- Shows three status lamps on the deck of a cleaning robot, and passes infrared from a remote to a receiver underneath.
- Heights are from the deck's underside; x and y from the robot's middle.
- Deck: 1.7 mm thick here, with a 0.3 mm film on top. Lamp holes 3 mm across at (81, 10.5), (87, 10.5) and (93, 10.5).
- Receiver hole at (93, 0): 5 mm in the deck, 3 mm in the film.
- The circuit board's top lies 8.4 mm below the datum, with a lamp under each lamp hole. Leave at least 1.5 mm for the lamps.
- Windows should end level with the film, look evenly lit, and keep splashes out.
- Yearly need: 50,000.

Four separate windows would mean four small gluing jobs, so one moulding fills them all. Milky polycarbonate spreads the lamps' light over each window; infrared range through it needs a test.

A 1.5 mm web joins the windows and gives a flat face to glue under the deck. Studs of 2.75 mm rise 2 mm through the 3 mm holes and end level with the film. At the receiver a 4.7 mm step fills the deck's hole to the underside of the film.

Under each lamp window a pipe goes down to 6.5 mm, which leaves 1.9 mm above the board and takes up the light close to its lamp. It doesn't keep all of it in: milky plastic scatters some out through the pipe's side, and the web leads some to the next window, 6 mm away. Light one lamp at a time on the first mouldings, in a dark room; if a neighbour looks lit too, try a less milky grade. That also spreads the light less, so check that each window still looks evenly lit. Studs and pipes taper away from the web, so the mould parts there without slides.

The model, in OpenSCAD:

```openscad
// Light guide. Milky studs that fill the panel's four windows; z = 0 is the deck's underside.

$fn = 96;

WALL = 2;  // deck and film together
DRAFT = 0.7;
FILM = 0.3;  // silver trim
LAMPS = [for (k = [0:2]) [81 + 6 * k, 10.5]];
IR_EYE = [93, 0];
WINDOW_D = 3;
GUIDE_WEB = 1.5;
GUIDE_L = 6.5;

// A round boss, d across at z0 and narrowing toward z1.
module post(d, z0, z1, draft = DRAFT) {
    h = abs(z1 - z0);
    r = d / 2;
    r_end = r - h * tan(draft);
    translate([0, 0, min(z0, z1)])
        cylinder(h = h, r1 = z1 > z0 ? r : r_end, r2 = z1 > z0 ? r_end : r);
}

// A slot of width d whose end arcs are centred on a and b.
module slot(a, b, d) {
    hull()
        for (p = [a, b])
            translate(p) circle(d = d);
}

union() {
    for (p = concat(LAMPS, [IR_EYE]))
        translate(p) post(WINDOW_D - 0.25, 0, WALL);

    // all that follows is inside
    translate([0, 0, -GUIDE_WEB])
        linear_extrude(GUIDE_WEB) {
            slot(LAMPS[0], LAMPS[2], WINDOW_D + 2.5);
            slot(LAMPS[2], IR_EYE, WINDOW_D + 4);
        }
    translate(IR_EYE) post(WINDOW_D + 1.7, 0, WALL - FILM);
    for (p = LAMPS)
        translate(p) post(WINDOW_D - 0.25, -GUIDE_WEB, -GUIDE_L);
}
```
